Hollow rotor shaft for a robot joint, 600 a year. It runs at up to 2670 rpm with 22 N m peak, and its gear's wave generator pushes 615 N either way.

Positions run rearward from the wave generator's front face, in mm:
- wave generator, 48 bore, 0 to 22
- seal lip on 50 diameter, 24.5 to 28.5
- locating ball bearing, 50 bore, 30.5 to 37.5
- motor rotor, 57 bore, bonded, 47.5 to 83.5, then a 3 mm clamp ring
- floating ball bearing, 50 bore, 94.5 to 101.5
- brake hub, 48 bore, 106.5 to 129.5
- encoder ring, 48 bore, to 132.5
- inside the rear end, a seal of 40 outside diameter, 4 wide

The three 48 mm bores each have a flat 23.4 from the axis. A fixed 31 mm tube runs through the middle and must not be touched. Everything is fitted from the two ends. Grease reaches the front half; brake and encoder must stay dry.

Parts come on from both ends, so the diameters climb to one collar of 60 mm in the middle, against which the rotor sits. Wave generator, both bearings and brake hub each get their own shoulder.

The thrust reverses, so no glue should carry it. Grooves for snap rings lie in front of the wave generator and the locating bearing, 0.4 mm deep.

The bore is 36 mm, 2.5 mm clear of the tube. Torsion is only about 2 MPa under the wave generator, so room decides the wall. Flats 0.6 mm deep take the hubs' torque; at 22 N m the wave generator's flat sees about 105 MPa at its edge, well within steel.

I turn it from 42CrMo4, because the seal's lip rubs at 7 m/s and that track must be hardened. Then all outside seats are ground in one holding: 50.01 mm for the bearings and 47.99 mm for the wave generator, which has to run true. The rear end is opened to 40 mm for the inner seal.

The model, in build123d:

```python
"""Motor shaft 50. z = 0 at the wave generator's front face, and the brief's positions run toward -z.

The z_ values in Size start at the joint's front, 62 mm in front of that face; z() converts them.
"""

from collections import namedtuple
from dataclasses import dataclass
from build123d import *

PLAY = 0.04
PRESS = 0.02
CENTRED = 0.01  # off the seat that centres the wave generator: h5 in H6; brake hub and encoder ring sit with PLAY
LEAD = 0.5
Ring = namedtuple("Ring", "bore outer width")
Bolts = namedtuple("Bolts", "count d length circle")
Coupling = namedtuple("Coupling", "skin spigot lap count d length pin band")
BAND = 1.5
C206 = Coupling(206, 188, 24, 12, 8, 20, 6, BAND)
SEAM_GAP = 1
OUTWARD = 0
BACKWARD = 90
Plug = namedtuple("Plug", "angle radius length width height facing pins", defaults=[(0, 0, 0, 0)])  # power pins: count, pitch, hole, set back
Harness = namedtuple("Harness", "name core bundle amps signals")  # diameters of a core and of the whole; its plugs' rating; thin wires
TRUNK = Harness("large", 4, 8.2, 100, 5)
Board = namedtuple("Board", "name family d hole posts outer inner phase motor_amps plugs fuse", defaults=[0])  # inner: the harness in the tube
LARGE = Board("large", "large", 96, 26, 86, TRUNK, TRUNK, 3.6, 80, {
    "Inner harness": Plug(-33, 28, 12, 22, 12, BACKWARD, (2, 10, 4, 0)), "Outer harness": Plug(27, 31, 22, 22, 11, OUTWARD, (2, 10, 4, 0)),
    "Motor": Plug(262, 36, 20, 24, 9, OUTWARD, (3, 7.5, 3.5, 4)),
    "Brake": Plug(222, 42, 8, 7, 3, OUTWARD), "Motor encoder": Plug(112, 42, 8, 7, 3, OUTWARD), "Output encoder": Plug(128, 42, 8, 7, 3, OUTWARD),
    "Torque": Plug(147, 19, 5, 7, 5, BACKWARD), "Cap": Plug(90, 19, 5, 7, 5, BACKWARD)})
SIGNAL_D = 1.6
LEAD_GAP = 0.4
LEAD_INSET = 2
HEAT_PLATE = (32, 44, 5)
GAP_PAD = (25, 40, 2.5)
PAD_SQUEEZE = 0.3
LOW_POST = 8
HIGH_POST = 15
BRACKET_T = 3
HEAD_SIZE = (9, 16, 3.5)
CODE_GAP = 0.5


@dataclass(frozen=True, eq=False)
class Size:
    size: int  # strain wave set
    ratio: int
    rated: int  # continuous at the joint: at most motor x ratio x 0.75, and within the gear set's limit for average torque
    peak: int  # the gear set's limit for repeated peaks
    average: int  # its limit for average torque
    coupling: Coupling
    board: Board
    case: float  # gear case, which pilots in the housing; all behind it is 1 smaller or more
    flange: tuple  # its flange: diameter, thickness
    ring: float  # seam ring's thickness
    ring_screws: Bolts
    main: Ring  # crossed roller bearing
    main_rating: str
    main_seal: Ring
    shoulder: float  # the torque sensor's shoulder behind that bearing
    slots: tuple  # between the sensor's spokes: mean diameter, width, spoke
    web: float
    flange_screws: Bolts
    cup: Ring  # flexspline
    boss: Ring
    cup_screws: Bolts
    spline: Ring  # circular spline, bore = its pilots
    spline_screws: Bolts
    stack_pin: tuple  # clocks the motor to the gear case: diameter, length
    plate: float  # bearing flange and motor case flange, each
    bearing: Ring
    bearing_name: str
    spring: tuple  # wave washer: waves, thickness, newtons as fitted
    snap: tuple  # snap rings on the motor shaft: thickness, radial width, depth of the groove
    hub_seat: float  # under wave generator and brake hub
    seal: Ring
    stator: Ring
    rotor: Ring
    motor: str
    motor_case: float
    wire_room: float
    shaft_bore: float
    tube: tuple  # bore, outside
    tube_press: float  # on its seat in the output flange, which grows more than the tube as the joint warms
    tube_seal: Ring  # in the motor shaft's rear end: keeps grease from encoders and brake
    tube_bearing: Ring  # flanged, in the encoder bracket: centres the output's code ring
    brake: Ring
    brake_torque: float
    brake_screws: Bolts
    code_ring: float
    grams: dict

    rim = property(lambda m: m.ring + SEAM_GAP)
    race = property(lambda m: (m.main.bore + m.main.outer) / 2)
    retainer = property(lambda m: m.bearing.outer + 2 * RETAINER_RIM)
    tube_seat = property(lambda m: m.tube[1] - 1)
    journal = property(lambda m: m.bearing.bore + PRESS / 2)
    lead_radius = property(lambda m: (m.board.inner.bundle + SIGNAL_D) / 2 + LEAD_GAP)
    gauge_lead = property(lambda m: m.slots[0] / 2 - LEAD_INSET)
    phase_radius = property(lambda m: m.stator.outer / 2 - 1 - 1.5 * m.board.phase)
    z_cup = property(lambda m: -m.main.width - m.shoulder)
    z_plate = property(lambda m: m.z_cup - m.cup.width)
    z_spline = property(lambda m: m.z_plate + m.spline.width)
    z_case = property(lambda m: m.z_plate - m.plate)
    z_retainer = property(lambda m: m.z_plate - SEAL_DEPTH - m.seal.width - BEARING_LIP)
    z_front = property(lambda m: m.z_retainer - m.bearing.width)
    z_stator = property(lambda m: m.z_front - FLANGE_LIP - WINDING_GAP)
    z_rotor = property(lambda m: m.z_stator - (m.stator.width - m.rotor.width) / 2)
    z_rear = property(lambda m: m.z_stator - m.stator.width - m.wire_room)
    z_brake = property(lambda m: m.z_rear - m.bearing.width - SPRING_GAP - BEARING_LIP)
    z_posts = property(lambda m: m.z_brake - m.brake.width)
    z_bracket = property(lambda m: m.z_posts - LOW_POST)
    z_shaft_end = property(lambda m: m.z_bracket + HEAD_SIZE[2] + CODE_GAP)
    z_code = property(lambda m: m.z_bracket - BRACKET_T - HEAD_SIZE[2] - CODE_GAP)
    z_board = property(lambda m: m.z_bracket - BRACKET_T - HIGH_POST)
    z_heat = property(lambda m: m.z_board + GAP_PAD[2] - PAD_SQUEEZE + HEAT_PLATE[2])
    z_floor = property(lambda m: m.rim + m.web)
    head_radius = property(lambda m: m.code_ring / 2 - 2)


PILOT = 2
SEAL_DEPTH = 2.5
WINDING_GAP = 1.5
BEARING_LIP = 2
FLAT = 0.6
FLANGE_LIP = 1.5
RETAINER_RIM = 7
SHAFT_NOSE = 6
SNAP_PLAY = 0.05
SPRING_GAP = 1
S50 = Size(50, 160, 860, 1534, 1096, C206, LARGE, case=171, flange=(198, 9), ring=12, ring_screws=Bolts(12, 8, 25, 185),
           main=Ring(120, 150, 16), main_seal=Ring(130, 145, 7), shoulder=5, slots=(86, 6, 14), web=12, flange_screws=Bolts(12, 8, 40, 106),
           cup=Ring(125, 127, 63), boss=Ring(40, 80, 8), cup_screws=Bolts(8, 14, 25, 60), spline=Ring(135, 170, 22),
           spline_screws=Bolts(16, 8, 55, 150), stack_pin=(5, 50), plate=10, bearing=Ring(50, 65, 7), bearing_name="6810", seal=Ring(50, 58, 4),
           stator=Ring(75, 115, 50), rotor=Ring(57, 74, 36), motor="7.2 N m, 22 N m peak, 1.6 kW", motor_case=126, wire_room=4, shaft_bore=36,
           tube=(27, 31), tube_seal=Ring(30, 40, 4), tube_bearing=Ring(30, 37, 4), spring=(6, 0.5, 115), snap=(1.5, 2.3, 0.4), hub_seat=48,
           brake=Ring(54, 124, 24), brake_torque=16, brake_screws=Bolts(3, 5, 25, 102),
           tube_press=0.06, code_ring=64, main_rating="full complement, C 26 kN, C0 59 kN",
           grams=dict(inner=330, outer=390, cup=390, spline=1560, wave=1250, stator=1350, rotor=400, brake=1450, disc=160))


def profile(*corners):
    """Half section for a revolve about z, from (diameter, z) or (diameter, z, chamfer)."""
    spots = [Vector(c[0] / 2, c[1]) for c in corners]
    points = []
    for k, (corner, spot) in enumerate(zip(corners, spots)):
        beside = (spots[k - 1], spots[(k + 1) % len(spots)])
        points += [spot + (other - spot).normalized() * corner[2] for other in beside] if len(corner) > 2 else [spot]
    with BuildSketch(Plane.XZ) as half:
        Polygon(*points, align=None)
    return half.sketch


def sleeve(bore, outer, front, back, lead=0):
    edge = (lead,) if lead else ()
    inner = edge if bore else ()
    return profile((bore, front, *inner), (outer, front, *edge), (outer, back, *edge), (bore, back, *inner))


def shaft_flats(m):
    """From and to, along the motor shaft: under the wave generator, and under brake hub and encoder ring."""
    return [(SHAFT_NOSE, -m.spline.width), (m.z_brake - PILOT - m.z_spline, m.z_shaft_end - m.z_spline)]


def snap_seats(m):
    """The shaft's diameter at each snap ring, and the face that the ring keeps: the wave generator's, and the front bearing's."""
    return {"Generator": (m.hub_seat, m.z_spline), "Bearing": (m.bearing.bore, m.z_retainer)}


def shaft_grooves(m):
    """Diameter, back and front of each."""
    thick, _, depth = m.snap
    return [(d - 2 * depth, z - m.z_spline, z - m.z_spline + thick + SNAP_PLAY) for d, z in snap_seats(m).values()]


m = S50

z, nose, hub, seat, stop = lambda at: at - m.z_spline, m.hub_seat - CENTRED, m.hub_seat - PLAY, m.journal, m.bearing.bore + 3
collar, rotor, ((tip, wave), (brake, end)) = m.rotor.bore + 3, m.rotor.bore - PLAY, shaft_flats(m)
with BuildPart() as part:
    revolve(profile((m.shaft_bore, tip), (nose, tip, LEAD), (nose, wave), (seat, wave, 0.2), (seat, z(m.z_front)), (stop, z(m.z_front)),
                    (stop, z(m.z_stator)), (collar, z(m.z_stator)), (collar, z(m.z_rotor)), (rotor, z(m.z_rotor)), (rotor, z(m.z_rear + 2), 0.2),
                    (stop, z(m.z_rear + 2)), (stop, z(m.z_rear)), (seat, z(m.z_rear)), (seat, brake, 0.2), (hub, brake), (hub, end, 0.3),
                    (m.tube_seal.outer, end, 0.3), (m.tube_seal.outer, end + m.tube_seal.width), (m.shaft_bore, end + m.tube_seal.width)), Axis.Z)
    for d, back, front in shaft_grooves(m):
        revolve(sleeve(d, stop, front, back), Axis.Z, mode=Mode.SUBTRACT)
    for front, back in shaft_flats(m):
        with Locations((m.hub_seat / 2, 0, (front + back) / 2)):
            Box(2 * FLAT, m.hub_seat, front - back, mode=Mode.SUBTRACT)

result = part.part
```
